- Anchors one hinge of a small service hatch through the thin floor of a robot's electrics bay.
- Datum: the corner where the floor's underside meets the inner face of the rear rail.
- The rail is 20 mm high, with a 6.2 mm T-slot 10 mm below the floor. It takes M5 slot nuts.
- The hinge foot, 3 mm thick, lies on the 2 mm aluminium floor, which rests on the rail without screws. Its two 4.5 mm holes are 24 mm apart and 5.5 mm from the rail's face.
- A hand leaning with 100 N on the open hatch lifts each hinge pin with about 0.48 kN. The pin is 11 mm behind the holes, and the foot's heel 8 mm in front of them.
- Forty are needed a year, for dry indoor use.

M4 threads in the 2 mm floor could hold this pull, but the floor only rests on the rail and would bend up with the hinge. Prying about the heel, the two screws see 0.48 × 19/8 = 1.1 kN together. The block therefore puts deep threads under the floor and passes the load into the rail.

It is a 44 mm length of 20 mm square 6061-T6 bar, as high as the rail. Two M4 threads, 10 mm deep, enter from the top at the hinge's holes. An M4 × 12 screw through foot and floor still engages 7 mm.

A 5.5 mm cross hole at mid-height takes one M5 screw into the rail's slot. It lies midway between the threads, so it misses both. One screw is enough, because the floor on the flat top keeps the block from turning. Sawing and a drill jig make it; no milling is needed.

CAD program (CadQuery, mm):

```python
"""Hinge block. Lies under the floor against the rear rail, and holds a hinge down when a hand leans on the open hatch.
The origin is on the rail's face, 10 below the datum and midway along the block; x points to the rear and z up."""

import cadquery as cq

LENGTH = 800
PROFILE = 20
HALF = PROFILE / 2
POST_X = LENGTH / 2 - HALF
LONG_RAIL = LENGTH - 2 * PROFILE
CLEAR = {3: 3.4, 4: 4.5, 5: 5.5, 6: 6.6, 8: 9}
PITCH = {3: 0.5, 4: 0.7, 5: 0.8, 6: 1, 8: 1.25}
HATCH_THICK = 3
HATCH_KNUCKLE = 3
HATCH_BOLT = 12
HINGE_FOOT_OUT = 11
HINGE_BLOCK = 44
HINGE_TAP = 10
HATCH_FACE = POST_X + HATCH_THICK / 2
HATCH_AXIS_X = HATCH_FACE - HATCH_THICK - HATCH_KNUCKLE


def tapped(size, depth):
    """Blind tapped hole, down from the origin: the thread, three more pitches of core hole, and the drill's point."""
    core = size - PITCH[size]
    bottom = depth + 3 * PITCH[size]
    return (
        cq.Workplane("XZ")
        .polyline([(0, 0), (size / 2, 0), (size / 2, -depth), (core / 2, -depth), (core / 2, -bottom), (0, -bottom - 0.3 * core)])
        .close()
        .revolve(360, (0, 0, 0), (0, 1, 0))
    )


HINGE_BLOCK_HOLES = [(HATCH_AXIS_X - HINGE_FOOT_OUT - LONG_RAIL / 2, y) for y in (-HATCH_BOLT, HATCH_BOLT)]

part = (
    cq.Workplane("XY")
    .box(PROFILE, HINGE_BLOCK, PROFILE)
    .translate((-HALF, 0, 0))
    .faces(">X")
    .workplane(centerOption="CenterOfMass")
    .hole(CLEAR[5])
)
for x, y in HINGE_BLOCK_HOLES:
    part = part.cut(tapped(4, HINGE_TAP).translate((x, y, HALF)))

result = part
```
